- Four of these hang the floor of a robot's body, with battery and camera head, from the deck above.
- Clear height between floor and cover sheet: 82 mm. It also sets the squeeze of the cover's seal.
- Above: 10 mm of cover and deck. Below: 8 mm of floor and shell. Each has a 5.5 mm hole on the post's axis.
- A battery slides past with its side 11 mm from that axis.
- Each post carries about 50 N downward, and 85 N sideways in the hardest braking.
- The lower end must come off for service without disturbing the upper one.
- Inside a closed body; some condensation.
- 400 a year.

Separate screws top and bottom meet the service need, so this is a plain bar with a thread in each end: 14 mm bright mild steel, faced to 82 mm, chamfered and tapped M5.

The threads are 14 mm deep. A 20 mm screw enters 10 mm from above and 12 mm from below, so one screw length serves both ends without bottoming.

The diameter comes from the end faces more than from strength. Sideways load bends the clamped post by 85 × 41 = 3.5 N m, which is 13 MPa. What matters is that the flat end doesn't rock, and 13 mm of face under a tight M5 sees to that. The 7 mm radius leaves 4 mm to the passing battery.

Length is the one close dimension, because all four set the gap that squeezes the cover's seal. Facing both ends on the lathe gives it directly. Zinc is enough against condensation.

CAD program (CadQuery, mm):

```python
"""Post."""

import cadquery as cq

PITCH = {3: 0.5, 4: 0.7, 5: 0.8, 6: 1, 8: 1.25}  # ISO metric coarse
LEAD_IN = 0.5
BODY_H = 92
SHEET = 2
LID_Z = BODY_H - SHEET
FLOOR_T = 6
FLOOR_TOP = SHEET + FLOOR_T
POST_D = 14


def tapped(body, face, m, depth):
    """Blind threads, the core hole three pitches deeper."""
    core = round(m - PITCH[m], 1)
    return body.faces(face).workplane().cboreHole(core, m, depth, depth + 3 * PITCH[m])


length = LID_Z - FLOOR_TOP
part = cq.Workplane("XY").circle(POST_D / 2).extrude(length).edges("%CIRCLE").chamfer(LEAD_IN)
part = tapped(part, "<Z", 5, 14)
part = tapped(part, ">Z", 5, 14)

result = part
```
